This part closes the cylinder of a pneumatic gripper, backs up its opening spring and bolts to the robot arm; all positions are from the centre of its seat on the housing. Below the seat it enters a recess 25.3 mm wide, widened round the bore by a 28.6 x 18.6 mm oval, and 4.3 mm deep, stops the piston at 4.1 mm, and seals a 24.6 x 14.6 mm bore and four 1.5 mm ducts at (±10, ±7.6), the two at x −10 feeding the cylinder; the spring, 13.3 mm across, is 13.7 mm long when it stands on the piston 5.5 mm below the seat. M2.5 screws at (±16, ±3) hold it against 820 N in all, from air at 6.5 bar, the spring and a pull on the gripper's jaws, the arm uses M3 at (±16, ±9) with 5 mm sleeves at ±(16, 9) on both faces and M2 air ports at (±10, 7.6), 4 mm switches pass the front at x ±2.5, and 1,000 a year may rise 15 mm above the seat.

Most of this part is holes and pockets reached from two opposite faces, so it is milled from 7075-T6 bar in two set-ups and hard anodised.

The spring sets the height. Its pocket, 13.7 mm across, ends 8.2 mm above the seat, and the cover is 9.1 mm high. The 0.9 mm roof sees about 0.75 × 0.65 × 6.85² / 0.9² = 28 MPa from the air.

The tongue is 24.3 mm wide, 0.5 mm clear at each side. Its ends swell out, 0.2 mm clear of the recess, to make room for a gasket groove round the bore, with a round pocket at each duct. Air from the two feeding ducts passes through notches above that groove into a gallery beside the spring, so the gasket stays unbroken.

Screw heads sink 6 mm, below the mounting face. The sleeve seats are 2.5 mm deep toward the arm and 2 mm toward the housing.

CAD program (FreeCAD, mm):

```python
"""Spring cover."""

import FreeCAD as App
import Part
from FreeCAD import Vector
from math import asin, cos, radians, sin, sqrt, tan

EDGE = 0.2  # broken edges and hole mouths
DRILL_POINT = 118
PITCH = {1.6: 0.35, 2: 0.4, 2.5: 0.45, 3: 0.5}
BODY_L, BODY_W, CYLINDER_L = 50, 24, 38
LAND_W, LAND_H, LAND_R = 11, 1, 6  # raised land round the switch slots
SLOT_X, SLOT_Y, SLOT_D, SLOT_MOUTH = 2.5, -11.1, 4.2, 3.5  # C-slots
MOUNT_X = 16
MOUNT_Y = 9
MOUNT_THREAD = 3
MOUNT_SEAT_D, MOUNT_SEAT_DEPTH = 5, 2.5  # for 5 mm centring sleeves
SCREW_HOLE_D = 2.7
SCREW_HEAD_ROOM = 4.7
COVER_SCREW_Y = 3
DUCT_X = 10
DUCT_Y = 7.6
SEAM = 0.1
BORE_L = 24.6
BORE_W = 14.6
COVER_H, TONGUE_L, TONGUE_H = 9.1, 24.3, 4.1
BULGE = 1.8
BULGE_R = 3.5
COVER_BORE_DEPTH = 6
DIRECT_THREAD, DIRECT_DEPTH = 2, 4.5  # M2 ports for hose-free supply
ROOM_D, ROOM_TOP = 13.7, 8.2  # the spring's pocket
GALLERY_X, GALLERY_D, GALLERY_TOP = -5.6, 11, 2.6  # beside that pocket, toward the feeding ducts at x -10
NOTCH_D, NOTCH_W = 10, 1.6  # from the gallery into those ducts, behind the gasket's groove
GASKET_OUT = 0.675
EYE_POCKET_D = 3.4
GASKET_GROOVE_W, GASKET_GROOVE_DEPTH = 1.25, 1.2  # with 0.2 between tongue and recess floor, it squeezes the 1.8 mm high gasket by 0.4, 22%
SLEEVE_DEPTH = 2
SIDES = (-1, 1)
SEATED_HOLES = [(i * MOUNT_X, i * MOUNT_Y) for i in SIDES]
PLAIN_HOLES = [(i * MOUNT_X, -i * MOUNT_Y) for i in SIDES]
COVER_SCREWS = [(i * MOUNT_X, j * COVER_SCREW_Y) for i in SIDES for j in SIDES]
DUCTS_A = [(-DUCT_X, j * DUCT_Y) for j in SIDES]
DUCTS_B = [(DUCT_X, j * DUCT_Y) for j in SIDES]
DIRECT_PORTS = [(i * DUCT_X, DUCT_Y) for i in SIDES]
SLOTS = [(i * SLOT_X, SLOT_Y) for i in SIDES]
NOTCHES = [Vector(*at) + (Vector(GALLERY_X, 0) - Vector(*at)).normalize() * (NOTCH_D / 2) for at in DUCTS_A]  # each reaches the middle of its duct


def on_top(points, z):
    """Places on a face that looks up."""
    return [App.Placement(Vector(x, y, z), App.Rotation()) for x, y in points]


def on_bottom(points, z):
    """Places on a face that looks down."""
    return [App.Placement(Vector(x, y, z), App.Rotation(Vector(1, 0, 0), 180)) for x, y in points]


def turned(points):
    """A solid of revolution about z, from a list of (radius, z)."""
    corners = [Vector(r, 0, z) for r, z in points]
    outline = Part.Face(Part.makePolygon(corners + corners[:1]))
    return outline.revolve(Vector(0, 0, 0), Vector(0, 0, 1), 360)


def drilled(places, *steps, mouth=EDGE, point=False):
    """Holes along -z in steps of (diameter, depth), with a chamfered mouth; a blind one ends flat, or in the drill's point."""
    points, top = [(0, 0)] + [(steps[0][0] / 2 + mouth, 0)] * (mouth > 0), mouth
    for diameter, depth in steps:
        points += [(diameter / 2, -top), (diameter / 2, -depth)]
        top = depth
    tip = point * steps[-1][0] / 2 / tan(radians(DRILL_POINT / 2))
    hole = turned(points + [(0, -top - tip)])
    return [hole.transformed(place.toMatrix()) for place in places]


def body_outline(length):
    """The body from above: cut corners, and the land that blends into the front."""
    x, y = length / 2, BODY_W / 2
    run = sqrt(LAND_R**2 - (LAND_R - LAND_H) ** 2)
    blend = LAND_W / 2 + run
    half = asin(run / LAND_R) / 2
    mid_x, mid_y = blend - LAND_R * sin(half), -y - LAND_R * (1 - cos(half))
    around = Part.makePolygon([
        Vector(-blend, -y),
        Vector(EDGE - x, -y),
        Vector(-x, EDGE - y),
        Vector(-x, y - EDGE),
        Vector(EDGE - x, y),
        Vector(x - EDGE, y),
        Vector(x, y - EDGE),
        Vector(x, EDGE - y),
        Vector(x - EDGE, -y),
        Vector(blend, -y),
    ])
    right, left = Vector(LAND_W / 2, -y - LAND_H), Vector(-LAND_W / 2, -y - LAND_H)
    return Part.Face(Part.Wire([
        around,
        Part.Arc(Vector(blend, -y), Vector(mid_x, mid_y), right).toShape(),
        Part.LineSegment(right, left).toShape(),
        Part.Arc(left, Vector(-mid_x, mid_y), Vector(-blend, -y)).toShape(),
    ]))


def slot(start, end, width):
    """A slot with round ends about two points."""
    along = (end - start).normalize() * (width / 2)
    across = Vector(-along.y, along.x)
    return Part.Face(Part.Wire([
        Part.LineSegment(start - across, end - across).toShape(),
        Part.Arc(end - across, end + along, end + across).toShape(),
        Part.LineSegment(end + across, start + across).toShape(),
        Part.Arc(start + across, start - along, start - across).toShape(),
    ]))


def tongue_outline(length):
    """The cover's tongue from above; it runs out beyond front and rear."""
    x, y = length / 2, CYLINDER_L / 2
    bore_x, bulge_r = (BORE_L - BORE_W) / 2, BORE_W / 2 + BULGE
    # the fillet between the tongue's side and its bulge
    centre = Vector(x + BULGE_R, sqrt((bulge_r + BULGE_R) ** 2 - (x + BULGE_R - bore_x) ** 2))
    inward = (Vector(bore_x, 0) - centre).normalize()
    on_side = centre - Vector(BULGE_R, 0)
    middle = centre + (inward + Vector(-1, 0)).normalize() * BULGE_R
    on_bulge = centre + inward * BULGE_R

    rear = [on_bulge, middle, on_side, Vector(x, y)]
    front = [Vector(p.x, -p.y) for p in rear]
    edges = []
    for i in SIDES:
        rear_bulge, rear_middle, rear_side, rear_corner = [p * i for p in rear]
        front_bulge, front_middle, front_side, front_corner = [p * i for p in front]
        edges += [
            Part.LineSegment(front_corner, front_side).toShape(),
            Part.Arc(front_side, front_middle, front_bulge).toShape(),
            Part.Arc(front_bulge, Vector(i * (bore_x + bulge_r), 0), rear_bulge).toShape(),
            Part.Arc(rear_bulge, rear_middle, rear_side).toShape(),
            Part.LineSegment(rear_side, rear_corner).toShape(),
            Part.LineSegment(rear_corner, front_corner * -1).toShape(),
        ]
    return Part.Face(Part.Wire(edges))


def gasket_groove(width, eye_d, depth):
    """A band round the bore, with a round at each duct."""
    x = (BORE_L - BORE_W) / 2
    outer, inner = [
        slot(Vector(-x, 0), Vector(x, 0), BORE_W + 2 * GASKET_OUT + w).extrude(Vector(0, 0, depth))
        for w in (width, -width)
    ]
    eyes = [Part.makeCylinder(eye_d / 2, depth, Vector(*at)) for at in DUCTS_A + DUCTS_B]
    return outer.cut(inner).multiFuse(eyes).removeSplitter()


cover = body_outline(CYLINDER_L).extrude(Vector(0, 0, COVER_H + TONGUE_H))
cover.translate(Vector(0, 0, -TONGUE_H))
rims = [e for e in cover.Edges if e.CenterOfMass.z < -TONGUE_H + EDGE or e.CenterOfMass.z > COVER_H - EDGE]
cover = cover.makeChamfer(EDGE, rims)

# the seats beside the tongue, whose rear stands back a little
seats = Part.makeBox(BODY_L, CYLINDER_L, TONGUE_H, Vector(-BODY_L / 2, -CYLINDER_L / 2, -TONGUE_H))
seats = seats.cut(tongue_outline(TONGUE_L).extrude(Vector(0, 0, -TONGUE_H)))
cover = cover.cut(seats)
cover = cover.cut(Part.makeBox(CYLINDER_L, LAND_H, TONGUE_H, Vector(-CYLINDER_L / 2, BODY_W / 2 - SEAM, -TONGUE_H)))

side = EDGE * sqrt(2)
bevel = Part.makeBox(side, BODY_W, side, Vector(-side / 2, -BODY_W / 2, -side / 2))
bevel.rotate(Vector(0, 0, 0), Vector(0, 1, 0), 45)
for i in SIDES:
    cover = cover.cut(bevel.translated(Vector(i * CYLINDER_L / 2, 0, 0)))

# the two C-slots for magnetic switches
for x, y in SLOTS:
    cover = cover.cut(Part.makeCylinder(SLOT_D / 2, 2 * COVER_H, Vector(x, y, -COVER_H)))
    cover = cover.cut(Part.makeBox(SLOT_MOUTH, SLOT_D, 2 * COVER_H, Vector(x - SLOT_MOUTH / 2, y - SLOT_D, -COVER_H)))
    cover = cover.cut(Part.makeCone(SLOT_D / 2 - EDGE, SLOT_D / 2 + EDGE, 2 * EDGE, Vector(x, y, COVER_H - 2 * EDGE)))

# under the tongue: the spring's pocket, the gasket's groove, and the way in from the feeding ducts
tools = drilled(on_bottom([(0, 0)], -TONGUE_H), (ROOM_D, TONGUE_H + ROOM_TOP))
tools.append(gasket_groove(GASKET_GROOVE_W, EYE_POCKET_D, GASKET_GROOVE_DEPTH).translated(Vector(0, 0, -TONGUE_H)))
tools += drilled(on_bottom([(GALLERY_X, 0)], -TONGUE_H), (GALLERY_D, TONGUE_H + GALLERY_TOP), mouth=0)
tools += drilled(
    on_bottom(DUCTS_A[:1], -TONGUE_H),
    (DIRECT_THREAD - PITCH[DIRECT_THREAD], TONGUE_H + GALLERY_TOP),
    mouth=0,
    point=True,
)
for end in NOTCHES:
    notch = slot(Vector(GALLERY_X, 0), end, NOTCH_D).extrude(Vector(0, 0, NOTCH_W))
    tools.append(notch.translated(Vector(0, 0, GALLERY_TOP - NOTCH_W)))

# mounting face: four M3 on 32 x 18, two of them with sleeve seats; cover screws; direct ports
tools += drilled(on_top(PLAIN_HOLES, COVER_H), (MOUNT_THREAD, COVER_H), mouth=EDGE / 2)
tools += drilled(on_top(SEATED_HOLES, COVER_H), (MOUNT_SEAT_D, MOUNT_SEAT_DEPTH), (MOUNT_THREAD, COVER_H), mouth=EDGE / 2)
tools += drilled(on_bottom(SEATED_HOLES, 0), (MOUNT_SEAT_D, SLEEVE_DEPTH), mouth=0)
tools += drilled(on_top(COVER_SCREWS, COVER_H), (SCREW_HEAD_ROOM, COVER_BORE_DEPTH), (SCREW_HOLE_D, COVER_H), mouth=EDGE / 2)
tools += drilled(
    on_top(DIRECT_PORTS, COVER_H),
    (DIRECT_THREAD, DIRECT_DEPTH),
    (DIRECT_THREAD - PITCH[DIRECT_THREAD], COVER_H + TONGUE_H),
    mouth=EDGE / 2,
)
for tool in tools:
    cover = cover.cut(tool)

result = cover.removeSplitter()
Part.show(result)
```
